A ball slide's fixed rail lies 7 mm above a perforated deck. Its rear end needs a seat that also carries a belt guide idler.

Measure forward from the rail's rear end, sideways from its centre line, and up from the deck.
- Rail: 20 mm wide, held by an M3 × 8 screw from above at 15 mm.
- Deck holes, 4.1 mm: at 20 mm, 5 mm to the far side; and 4 mm behind the rail, 3 mm to the belt side.
- The deck ends 11 mm to the belt side, and the idler hangs down past its edge.
- Idler: M4 × 30 screw with lock nut, crosswise at 6 mm and 3.5 mm up. The 11 mm pack starts 12 mm to the belt side.
- Belt load on the idler, 17.5 mm from the centre line: 146 N down and 89 N forward.
- A motor cover stands 12 mm behind the rail.
- A stop lug on the slide's moving stage runs along the rail's far side, 12 mm above the deck.
- Production is 200 a year; the slide works indoors.

Most of the idler's load goes down, but 6.5 mm outside the deck's edge, so it tips the seat by 146 N × 6.5 mm = 0.95 N m. The forward 89 N twists the seat by 1.6 N m. Two deck screws, about 25 mm apart on the diagonal, hold both without an ear, so the part stays 24 mm wide. They stand 16 and 8 mm inside the deck's edge, and the tipping pulls them by only about 48 and 24 N.

It is a 7 mm PETG plate with a pocket 4 mm deep for 30 mm of the rail, and it reaches 8 mm behind the rail's end. Printing suits 200 a year, since the nut's window, the cross hole and the pocket need no extra set-ups. The part stands on its nose, so that the thin lips bend along the layers.

The forward deck screw enters a brass bush from below. The rear one goes right through to a lock nut. Its 7 mm head stands in an 8 mm gap in the end rim, 0.5 mm from the rail, with its top level with the rim. The pocket has 0.1 mm of play on the far side, which locates the rail, and 0.25 mm on the belt side.

CAD program (build123d, mm):

```python
"""Rear base insert."""

import math
from build123d import *

GRID = 8
BASE_L = 360
M3 = 3
M4 = 4
M4_CLEAR = 4.3
M4_NUT_AF = 7.1  # an ISO 10511 nut is pushed home in it
BUSH_HOLE = {M3: 4, M4: 5}  # for heat-set brass bushes, whose knurls melt into it
CAP_HEAD = 7  # ISO 4762 M4
LEAD_IN = 0.4  # chamfer on spigots, bores and pockets
RAIL_L = 300
RAIL_W = 20
RAIL_WEB = 2
RAIL_HOLE_END = 15
INSERT_T = 7
LIP_H = 4
LIP_T = 2
INSERT_W = RAIL_W + 2 * LIP_T
INSERT_GRIP = 30  # length along the rail
REAR_NOSE = 8
INSERT_R = 1
LIP_PLAY = 0.25  # on the belt's side
WALL_PLAY = 0.1  # on the far side, where the rail is located
POCKET_END = 0.4  # play at the rail's end
RELIEF_W = 16  # only for inserts with a relieved end rim, which this one isn't
AXLE_IN = 6  # idler screw from the rail's end
AXLE_L = 30
AXLE_TIP = 5.7  # of it lies in the lock nut and beyond
NUT_WINDOW = 5.3
TIP_ROOM = 1.5  # beyond the window
BEARING_W = 4
SHIM_T = 0.5
GUARD_T = 1
IDLER_STACK = 2 * (GUARD_T + SHIM_T + BEARING_W)
IDLER_NUT = AXLE_L - AXLE_TIP - IDLER_STACK  # lock nuts from the insert's belt side
SLIDE_Y = -13
FIXED_X = RAIL_L - BASE_L  # rear ends of the rails
REAR_BOLT = (-10 * GRID, -GRID)
END_BOLT = (-7 * GRID, -2 * GRID)
UP = (Align.CENTER, Align.CENTER, Align.MIN)


def insert_blank(nose, side, relieved, length=None, width=INSERT_W, corner=INSERT_R):
    with BuildPart() as blank:
        with BuildSketch():
            with Locations((-nose, side * (INSERT_W - width) / 2)):
                RectangleRounded(length or nose + INSERT_GRIP, width, corner, align=(Align.MIN, Align.CENTER))
        extrude(amount=INSERT_T + LIP_H)
        with Locations((-POCKET_END, side * (LIP_PLAY - WALL_PLAY) / 2, INSERT_T)):  # pocket for the rail
            Box(2 * INSERT_GRIP, RAIL_W + LIP_PLAY + WALL_PLAY, LIP_H, align=(Align.MIN, Align.CENTER, Align.MIN), mode=Mode.SUBTRACT)
        chamfer([edge for edge in blank.edges().group_by(Axis.Z)[-1] if edge.center().X > -1 and abs(edge.center().Y) < RAIL_W / 2 + 0.5], LEAD_IN)
        if relieved:
            with Locations((0, 0, INSERT_T + RAIL_WEB)):
                Box(4 * nose, RELIEF_W, LIP_H, align=UP, mode=Mode.SUBTRACT)
    return blank.part


def axle_room(x, side, nut=IDLER_NUT):
    """Hole for an M4 screw across an insert, and the window for its lock nut, whose two slanted walls keep the nut from turning."""
    corner = M4_NUT_AF / math.sqrt(3)
    seat = Plane((x, side * (INSERT_W / 2 - nut), 0), (-side, 0, 0), (0, side, 0))
    with BuildPart() as room:
        with BuildSketch(seat.offset(nut)):
            with Locations((0, INSERT_T / 2)):
                Circle(M4_CLEAR / 2)
        extrude(amount=-nut - NUT_WINDOW - TIP_ROOM)
        with BuildSketch(seat):
            Polygon((corner + LEAD_IN, 0), (corner, LEAD_IN), (corner, INSERT_T / 2), (corner / 2, INSERT_T),
                    (-corner / 2, INSERT_T), (-corner, INSERT_T / 2), (-corner, LEAD_IN), (-corner - LEAD_IN, 0), align=None)
        extrude(amount=-NUT_WINDOW)
    return room.part


def bush_room(x, y, thread, from_pocket, wall=0):
    """Hole through the plate, and any wall on it, for a heat-set bush, with a lead-in on the face that it goes in by."""
    r = BUSH_HOLE[thread] / 2
    with BuildPart() as room:
        with Locations(Location((x, y, INSERT_T + wall), (180, 0, 0)) if from_pocket else Location((x, y, -wall))):
            Cylinder(r, INSERT_T + 2 * wall, align=UP)
            Cone(r + LEAD_IN, r, LEAD_IN, align=UP)
    return room.part


blank = insert_blank(REAR_NOSE, 1, False)
rooms = [axle_room(AXLE_IN, 1), bush_room(RAIL_HOLE_END, 0, M3, True), bush_room(FIXED_X - REAR_BOLT[0], SLIDE_Y - REAR_BOLT[1], M4, False)]
with BuildPart() as insert:
    add(blank)
    add(rooms, mode=Mode.SUBTRACT)
    with Locations((FIXED_X - END_BOLT[0], SLIDE_Y - END_BOLT[1], INSERT_T)):  # the end screw's head stands in a gap in the rim
        Box(2 * REAR_NOSE, CAP_HEAD + 1, LIP_H, align=UP, mode=Mode.SUBTRACT)
        Hole(M4_CLEAR / 2)

result = insert.part
```
